- Links a robot's swivel and shoulder joints; 300 a year.
- Datum: swivel axis, at the swivel reducer's seat; z up, y along the shoulder axis, which lies at z = 153.
- Swivel reducer, from below: Ø110, eight M5 on a 100 circle, two grease ports on a 57 circle. The fixed base ends at z = −16.
- Shoulder reducer: Ø110, eight M5 on a 100 circle, seated at y = 20.5, facing +y. Its motor: pilot Ø50, four M4 on a 70 circle, body up to Ø78 from y = 12.5 to −47.5.
- Bearing Ø100 × 10, y = −47 to −57. Lip seals: Ø113 × 6 ending at y = 50, Ø104 × 4 at y = −63.
- The arm's cheeks turn at y = 52 and −68, the first with stop sectors that reach 76 mm from the shoulder axis; its web passes 65 mm above the shoulder axis.
- A 19 mm harness rises from the swivel axis to a clip that hands must reach. It comes up through the swivel reducer in a Ø28 sleeve, whose flange, Ø48 × 3, lies between reducer and turret.
- Peak torques: 176 N m at the shoulder, 114 N m at the swivel.
- IP65, wiped daily.

Two crossing joints and a harness path call for a hollow body, so this is an A356 sand casting, made on its side with 5 mm walls and painted.

A horizontal drum of 122 mm stands on a round neck. It leaves 4 mm to the arm's web. One cross wall inside carries the shoulder reducer on one face and the motor on the other. Both pilots are bored from the same end, so they share an axis. The wall is 12 mm thick, which gives the reducer's M5 screws 12 mm of thread, and 8 mm where the motor sits. The bearing is seated from the drum's other end.

The neck's floor takes the swivel reducer's screws in threads 10 mm deep. A window of 74 × 48 mm behind the neck lets hands reach the clip. Drillings from a plug on each side of the neck meet the reducer's grease ports.

The part in CadQuery (millimetres):

```python
"""Turret.

The origin is on the swivel axis, 197 mm below the swivel reducer's seat: take 197 from z here to get z from the brief's datum.
"""

import math
import cadquery as cq

SHOULDER_HEIGHT = 350
AXIS_2 = (0, SHOULDER_HEIGHT)
PITCH = {4: 0.7}
LEAD_IN = 0.5
SEAT_GRIP = 0.02  # of a support bearing in its casting; retaining compound holds the ring when the casting is hot
TICK = 1.984
TICK_LENGTH = 5


def ring(pcd, count, start=0, centre=(0, 0)):
    """Evenly spaced spots on a bolt circle."""
    return [polar(pcd / 2, start + 360 * k / count, centre) for k in range(count)]


def polar(radius, angle, centre=(0, 0)):
    return (centre[0] + radius * math.cos(math.radians(angle)), centre[1] + radius * math.sin(math.radians(angle)))


def grid(firsts, seconds):
    return [(u, v) for u in firsts for v in seconds]


def about(size, centre=0):
    return (centre - size / 2, centre + size / 2)


MOTOR_250_PILOT = 50
MOTOR_250_BOLTS = ring(70, 4, 45, AXIS_2)
REDUCER_1_CASE = (110, 100, 5, 8)
REDUCER_1_PORTS = (4.2, ring(57, 2, 90))
REDUCER_2_CASE = (110, 100, 5, 8)


def bolts(flange, centre=(0, 0)):
    """The bolt circle of a reducer's case or output, turned half a step off the axes."""
    return ring(flange[1], flange[3], 180 / flange[3], centre)


BEARING_6816 = (80, 100, 10)
SEAL_2 = (88, 113, 6)
SEAL_SHOULDER = (84, 104, 4)
RIM, RIM_Z, RIM_HOLES = 192, (182, 197), [polar(88, a) for a in (0, 40, -40, 70, -70, 100, -100, 135, -135)]
NECK, NECK_FOOT, NECK_Z = 119, 153, 240
DRUM, DRUM_Y = 122, (-63, 50)
NECK_NOTCH = (264, 273)  # heights of the slope under the lower arm's stop sector
TURRET_BOX, TURRET_BOX_Y, TURRET_BOX_Z = -70, (-53, 49), (238, 312)
TURRET_WINDOW, TURRET_SCREWS = ((-39, 35), (251, 299)), grid((-46, -2, 42), (245, 305))
FOOT_PAD, FOOT_PAD_REACH, FOOT_PAD_TOP = 27, 80, 208
PLUG_BOSS, PLUG_BOSS_Y, PLUG_BOSS_Z = 18, 70, 224  # grease inlet and exhaust of reducer 1
GREASE_RIB = (12, 22 - 10, 231) if False else (12, 22, 231)  # carries the drillings from each plug to the reducer: width, inner end and top
GREASE_SHAFT = 6  # the upright drilling, wide enough for a deburring tool to reach the crossing
TURRET_TICK, ZERO_PIN = (-RIM / 2, 0), (0, -68)  # zero of axis 1; a 5 mm pin through the lower arm's lug into the turret sets that of axis 2
TURRET_WALL, TURRET_FLOOR, TURRET_BORE = 5, 207, 34
DRUM_WALL_Y, MOTOR_2_FACE, MOTOR_2_SEAT, DRUM_SHOULDER = (8.5, 20.5), 12.5, 88, (94, -47, -41)
SLEEVE_1 = 48
SLEEVE_FLANGE = 3  # depth of a flange's recess
NECK_PAD, NECK_PAD_X, NECK_POST, NECK_EARTH = (-25, 3), 42, (-5, 274), (-17, 274)  # inside the neck, opposite its cover


def polygon(corners):
    """A sketch through corners (u, v[, radius])."""
    sketch = cq.Sketch().polygon([c[:2] for c in corners + corners[:1]])
    for u, v, *radius in corners:
        if radius:
            sketch = sketch.reset().vertices(cq.selectors.NearestToPointSelector((u, v, 0))).fillet(radius[0])
    return sketch.reset()


def rectangle(us, vs, radius=0):
    return polygon([(u, v, radius)[: 3 if radius else 2] for u, v in ((us[0], vs[0]), (us[1], vs[0]), (us[1], vs[1]), (us[0], vs[1]))])


def prism(sketch, plane, start, end, taper=0):
    """Extrudes a sketch square to a plane from one coordinate to another."""
    return cq.Workplane(plane).workplane(offset=start).placeSketch(sketch).extrude(end - start, taper=taper)


def turned(outline, axis="Z"):
    """Revolves an outline of (diameter, coordinate along the axis[, corner radius]) about the swivel axis, Z, or the shoulder's, Y."""
    plane = cq.Workplane("XZ") if axis == "Z" else cq.Workplane("XY", origin=(0, 0, SHOULDER_HEIGHT))
    section = polygon([(p[0] / 2, *p[1:]) for p in outline])
    return plane.placeSketch(section).revolve(360, (0, 0, 0), (0, 1, 0))


def rod(d, start, end, height=SHOULDER_HEIGHT):
    """A cylinder along y."""
    return cq.Workplane("XZ", origin=(0, end, height)).circle(d / 2).extrude(end - start)


def bore(axis, mouth, steps):
    """A stepped bore from its mouth: steps are (diameter, floor), each with a lead-in."""
    outline, top = [(0, mouth)], mouth
    for d, floor in steps:
        outline += [(d + 2 * LEAD_IN, top), (d, top + math.copysign(LEAD_IN, floor - top)), (d, floor)]
        top = floor
    return turned(outline + [(0, top)], axis)


def holes(plane, origin, spots, d, depth):
    return cq.Workplane(plane, origin=origin).pushPoints(spots).circle(d / 2).extrude(depth)


def tapped(plane, origin, spots, d, depth):
    """Blind threads, with the tap drill four pitches deeper."""
    drill = holes(plane, origin, spots, round(d - PITCH[d], 1), depth + 4 * PITCH[d])
    return holes(plane, origin, spots, d, depth).union(drill)


def spun(solid, angle):
    return solid.rotate((0, 0, 0), (0, 0, 1), angle)


def blend(body, solid, radius):
    """Joins a solid on with a cast fillet along the seam."""

    def on_seam(edge):
        middle = cq.Vertex.makeVertex(*edge.positionAt(0.5).toTuple())
        return all(s.val().distance(middle) < 0.01 for s in (body, solid))

    return body.union(solid).edges().filter(on_seam).fillet(radius)


def plug_boss_outline(inset=0):
    half = PLUG_BOSS / 2 + 2 - inset
    low, high = PLUG_BOSS_Z - 11 + inset, PLUG_BOSS_Z + 12 - inset
    return polygon([(half, low, 3 - inset), (half, high, half - 1), (-half, high, half - 1), (-half, low, 3 - inset)])


def turret_skin():
    box = prism(rectangle(TURRET_BOX_Y, TURRET_BOX_Z, 7), "YZ", TURRET_BOX, -5)
    pad = prism(rectangle((50, FOOT_PAD_REACH), about(FOOT_PAD + 2), 7), "XY", RIM_Z[1] - 1, FOOT_PAD_TOP, taper=12)
    pad = pad.faces(">Z").edges().fillet(3)
    # Drafted by 8 degrees
    boss_end = plug_boss_outline(14 * math.tan(math.radians(8))).moved(cq.Location(cq.Vector(0, 0, 14)))
    boss = cq.Workplane("XZ").workplane(offset=PLUG_BOSS_Y - 14).placeSketch(plug_boss_outline(), boss_end).loft()
    drum = rod(DRUM, -80, 80)

    skin = turned([(0, RIM_Z[0]), (RIM, RIM_Z[0], 1.5), (RIM, RIM_Z[1], 2.5), (NECK_FOOT, RIM_Z[1], 7), (NECK, NECK_Z, 25), (NECK, SHOULDER_HEIGHT), (0, SHOULDER_HEIGHT)])
    skin = blend(skin, drum, 10)
    for angle in range(45, 360, 90):
        skin = blend(skin, spun(pad, angle), 3)
    for angle in (180, 0):
        skin = blend(skin, spun(boss, angle), 4)
    skin = blend(skin, box, 8)
    return (
        skin
        .cut(prism(rectangle((-90, DRUM_Y[0]), (NECK_Z + 20, 420)), "YZ", -80, 80))
        .cut(prism(polygon([(DRUM_Y[1], 420), (DRUM_Y[1], NECK_NOTCH[1], 8), (64, NECK_NOTCH[0]), (90, NECK_NOTCH[0]), (90, 420)]), "YZ", -80, 80))
    )


TURRET_PIN = (ZERO_PIN[0] + AXIS_2[0], ZERO_PIN[1] + AXIS_2[1])


def turret_room():
    # What the core leaves free
    inner = NECK - 2 * TURRET_WALL
    neck = (
        turned([(0, TURRET_FLOOR), (NECK_FOOT - 21, TURRET_FLOOR, 4), (inner, NECK_Z - 2, 20), (inner, SHOULDER_HEIGHT - 20), (0, SHOULDER_HEIGHT - 20)])
        .cut(prism(polygon([(44.5, 350), (44.5, NECK_NOTCH[1] - 3, 8), (64, NECK_NOTCH[0] - 6), (64, 350)]), "YZ", -70, 70))
        .cut(prism(rectangle((DRUM_WALL_Y[0], 62), (SHOULDER_HEIGHT - DRUM / 2 - 1, SHOULDER_HEIGHT)), "YZ", -70, 70))
        .cut(prism(rectangle((-62, DRUM_SHOULDER[2]), (SHOULDER_HEIGHT - DRUM / 2 + 3, SHOULDER_HEIGHT)), "YZ", -70, 70))
    )
    drum = turned([(0, DRUM_Y[0] - 1), (DRUM_SHOULDER[0], DRUM_Y[0] - 1), (DRUM_SHOULDER[0], DRUM_SHOULDER[2]), (DRUM - 2 * TURRET_WALL, DRUM_SHOULDER[2], 3),
                   (DRUM - 2 * TURRET_WALL, DRUM_WALL_Y[0], 3), (0, DRUM_WALL_Y[0])], "Y")
    window = prism(rectangle(*TURRET_WINDOW, 8), "YZ", TURRET_BOX - 1, -30).cut(rod(DRUM, DRUM_WALL_Y[0], DRUM_Y[1]))
    width, end, top = GREASE_RIB
    rib = prism(rectangle(about(width), (end, PLUG_BOSS_Y), 4), "XY", TURRET_FLOOR - 1, top)
    return (
        neck.union(drum).union(window)
        .cut(rib)
        .cut(spun(rib, 180))
        .cut(prism(rectangle(NECK_PAD, about(16, NECK_POST[1]), 5), "YZ", NECK_PAD_X, NECK / 2))
        .cut(rod(12, DRUM_Y[1] - 13, DRUM_Y[1], TURRET_PIN[1]))
    )


TURRET_SEAT = [(REDUCER_1_CASE[0], RIM_Z[1]), (SLEEVE_1, RIM_Z[1] + SLEEVE_FLANGE), (TURRET_BORE, TURRET_FLOOR)]
DRUM_GEAR_SEAT = [(SEAL_2[1], DRUM_Y[1] - SEAL_2[2]), (REDUCER_2_CASE[0], DRUM_WALL_Y[1]), (MOTOR_250_PILOT, MOTOR_2_FACE)]
DRUM_BEARING_SEAT = [(SEAL_SHOULDER[1], DRUM_Y[0] + SEAL_SHOULDER[2]), (BEARING_6816[1] - SEAT_GRIP, DRUM_SHOULDER[1])]

way, ports = REDUCER_1_PORTS
plug_face, plug_spot = (0, PLUG_BOSS_Y, 0), [(0, PLUG_BOSS_Z)]
neck_plug = holes("XZ", plug_face, plug_spot, 5, 10).union(holes("XZ", plug_face, plug_spot, way, PLUG_BOSS_Y - math.hypot(*ports[0])))

turret = (
    turret_skin()
    .cut(turret_room())
    .cut(bore("Z", RIM_Z[0], TURRET_SEAT))
    .cut(bore("Y", DRUM_Y[1], DRUM_GEAR_SEAT))
    .cut(bore("Y", DRUM_Y[0], DRUM_BEARING_SEAT))
    .cut(rod(MOTOR_2_SEAT, DRUM_WALL_Y[0], MOTOR_2_FACE))
    .cut(holes("XY", (0, 0, RIM_Z[1]), bolts(REDUCER_1_CASE), 5, TURRET_FLOOR - RIM_Z[1]))
    .cut(holes("XY", (0, 0, RIM_Z[0]), RIM_HOLES, 5, RIM_Z[1] - RIM_Z[0]))
    .cut(holes("XZ", (0, DRUM_WALL_Y[1], 0), bolts(REDUCER_2_CASE, AXIS_2), 5, DRUM_WALL_Y[1] - DRUM_WALL_Y[0]))
    .cut(holes("XZ", (0, DRUM_WALL_Y[1], 0), MOTOR_250_BOLTS, 4, DRUM_WALL_Y[1] - MOTOR_2_FACE))
    .cut(tapped("YZ", (TURRET_BOX, 0, 0), TURRET_SCREWS, 4, 10))
    .cut(tapped("YZ", (NECK_PAD_X, 0, 0), [NECK_POST, NECK_EARTH], 4, 8))
    .cut(neck_plug)
    .cut(spun(neck_plug, 180))
    .cut(holes("XY", (0, 0, RIM_Z[1]), ports, GREASE_SHAFT, PLUG_BOSS_Z + GREASE_SHAFT / 2 - RIM_Z[1]))
    .cut(holes("XY", (0, 0, RIM_Z[0]), [TURRET_TICK], TICK, TICK_LENGTH))
    .cut(holes("XZ", (0, DRUM_Y[1], 0), [TURRET_PIN], 5, 7))
    .cut(holes("XZ", (0, DRUM_Y[1], 0), [TURRET_PIN], 4.8, 8))
)

result = turret
```
